Thirty rollers, 3 mm thick and 2.9 mm long, circle in a square channel 3 mm wide on a 35 mm circle. They lean 45 degrees, each the other way from the one before, so that neighbours lie crosswise. Where two neighbouring axes come nearest they are 3.64 mm apart. One separator goes between each two, to stop the rollers rubbing and to keep them square. It must not turn over in the channel, even when all the play in the race gathers at one place. It carries only the drag of the rollers, in grease at 5 to 40 °C. With 3,000 bearings a year, 90,000 are needed.

At 90,000 a year and almost no load, a moulded PA6 disc is the natural choice. It slides well on steel and needs no finishing.

The disc is 2.4 mm wide, free in the 3 mm channel, and 1.3 mm long. Each end has a hollow of the roller's own radius, 1.5 mm, and the two hollows lie crosswise as the rollers do. Both face along the disc's axis, so a plain two-part mould opens without slides.

The web between them is 0.62 mm thick. Each gap between rollers is 0.64 mm, which leaves 0.56 mm of play round the whole race. The hollows are 0.34 mm deep each, 0.68 mm together. Even with all the play in one place the rollers still hold the spacer, and it can't turn over.

The model, in OpenSCAD:

```openscad
// Roller spacer. Its two hollows lie crosswise, as the rollers do.

$fn = 96;

roller_d = 3;
spacer_d = 2.4;
spacer_l = 1.3;
spacer_web = 0.62;  // 0.56 of play round the whole race, less than a spacer's two hollows are deep

module spacer() {
    difference() {
        cylinder(h = spacer_l, d = spacer_d, center = true);
        for (hollow = [[1, [90, 0, 0]], [-1, [0, 90, 0]]])
            translate([0, 0, hollow[0] * (spacer_web + roller_d) / 2])
                rotate(hollow[1])
                    cylinder(h = 2 * spacer_d, d = roller_d, center = true);
    }
}

spacer();
```
